An optical encoder reads a servo rotor at 5,000 rpm and must sit within 0.05 mm of its axis. This piece mounts it and keeps loose leads away from the rotor. Datum: a shoulder in the housing; rearward is positive. Angles run anticlockwise from the right, seen from behind.

- Housing: bore 46 mm behind the shoulder; M2.5 threads at radius 20.5 mm, top and bottom.
- Encoder: face at 2 mm; pilot 19.98 mm, 1.5 mm long; two M2 x 12 screws at radius 14 mm, 40° and 220°, with about 3 mm of reach past the face.
- Ahead of the shoulder: a wiring room 36 mm across and 18 mm long, full of leads. Two round-ended bays, 8 mm wide, widen it to radius 22.7 mm; the centres of their ends lie at −48° and 55°, and at 125° and 190°. On the axis, an 18 mm nut turns, ending at −12.4 mm, then an 8 mm shaft.
- The encoder's bundle of leads passes forward at 130° and needs 8 mm of width.
- Dry, up to about 100 °C; 1,500 a year.

Concentricity decides this piece. I turn it from 6061 bar, with rim and bore cut in one holding. The rim is 45.94 mm in a 46 mm bore and the encoder's pilot has 0.02 mm of play in 20 mm, so at these sizes the error is up to 0.03 + 0.01 = 0.04 mm. An H7 housing bore can add 0.0125 mm, which makes 0.053 mm and misses the limit, before any run-out between that bore and the rotor's bearings. The rim's fit alone is therefore not enough: a sleeve on the 8 mm shaft, with 0.01 mm of play there and in the plate's bore, must centre the plate while its two M2.5 screws are tightened. The error is then 0.005 + 0.005 + 0.01 = 0.02 mm, which leaves 0.03 mm for tolerances.

The plate itself is 2 mm thick, which puts the encoder's face where it belongs. That is thin for M2 threads, so a 33 mm boss on the front makes them 4.5 mm deep.

From the boss, a tube runs forward to −17.5 mm. Its 20 mm bore clears the turning nut by 1 mm, and its 23 mm outside leaves 6.5 mm all round for the leads. They can press on the tube but never reach the shaft. An 8 mm notch in the rim, cut in to radius 17 mm, passes the encoder's own leads and stops just outside the boss.

The model, in CadQuery:

```python
"""Encoder plate. Its rim has play in the housing, so a sleeve on the shaft centres the plate at assembly; its bore centres the encoder. The tube keeps the leads off the nut and the shaft.

z runs rearward and y points up; the housing's shoulder, the brief's datum, lies at z = 161.
"""

import math
import cadquery as cq

SLIP = 0.03
NOTCHED_SLIP = 2 * SLIP                 # on the diameter: the rim is notched after turning, and springs a little
EDGE = 0.3
CLEAR = {2: 2.4, 2.5: 2.9, 3: 3.4}
PAIR_BEARING, PAIR_AT = (10, 22, 6), 129                # two sealed 7900, back to back
PAIR_END = PAIR_AT + 2 * PAIR_BEARING[2]
REAR_WALL_END = PAIR_END + 2
ENCODER_ROOM_D = 46
PLATE_AT = 161
PLATE_T = 2
ENCODER_PILOT_D = 20
PLATE_BOSS_D, PLATE_BOSS_T, GUARD_D, PLATE_NOTCH_W, PLATE_NOTCH_R = 33, 2.5, 23, 8, 21


def polar(radius, angle):
    return radius * math.cos(math.radians(angle)), radius * math.sin(math.radians(angle))


def ring_of(radius, count, start=0):
    return [polar(radius, start + 360 / count * k) for k in range(count)]


ENCODER_SCREW_R, ENCODER_SCREW_ANGLE = 14, 40
PLATE_SCREWS, ENCODER_SCREWS = ring_of(20.5, 2, 90), ring_of(ENCODER_SCREW_R, 2, ENCODER_SCREW_ANGLE)
SIGNAL_WAY = 130
ENCODER_TAP_D = 2
GUARD_START = REAR_WALL_END + 0.5


def disc(d, start, end, chamfer):
    """A round from start to end along z, chamfered at its start."""
    return (
        cq.Workplane("XY", origin=(0, 0, start))
        .circle(d / 2)
        .extrude(end - start)
        .faces("<Z").edges().chamfer(chamfer)
    )


rim = disc(ENCODER_ROOM_D - NOTCHED_SLIP, PLATE_AT, PLATE_AT + PLATE_T, 0.5)
boss = disc(PLATE_BOSS_D, PLATE_AT - PLATE_BOSS_T, PLATE_AT, EDGE)
guard = disc(GUARD_D, GUARD_START, PLATE_AT, EDGE)

notch = (
    cq.Workplane("XY", origin=(0, 0, PLATE_AT))
    .pushPoints([polar(PLATE_NOTCH_R + PLATE_NOTCH_W / 2, SIGNAL_WAY)])
    .slot2D(2 * PLATE_NOTCH_W, PLATE_NOTCH_W, SIGNAL_WAY)
    .extrude(PLATE_T)
)

plate = (
    rim.union(boss).union(guard)
    .faces(">Z").workplane(origin=(0, 0, 0))
    .hole(ENCODER_PILOT_D)
    .edges(cq.selectors.RadiusNthSelector(0)).chamfer(EDGE)
    .cut(notch)
    .faces(">Z").workplane(origin=(0, 0, 0))
    .pushPoints(PLATE_SCREWS)
    .hole(CLEAR[2.5])
    .faces(">Z").workplane(origin=(0, 0, 0))
    .pushPoints(ENCODER_SCREWS)
    .cskHole(ENCODER_TAP_D, ENCODER_TAP_D + 2 * 0.2, 90)
)

result = plate
```
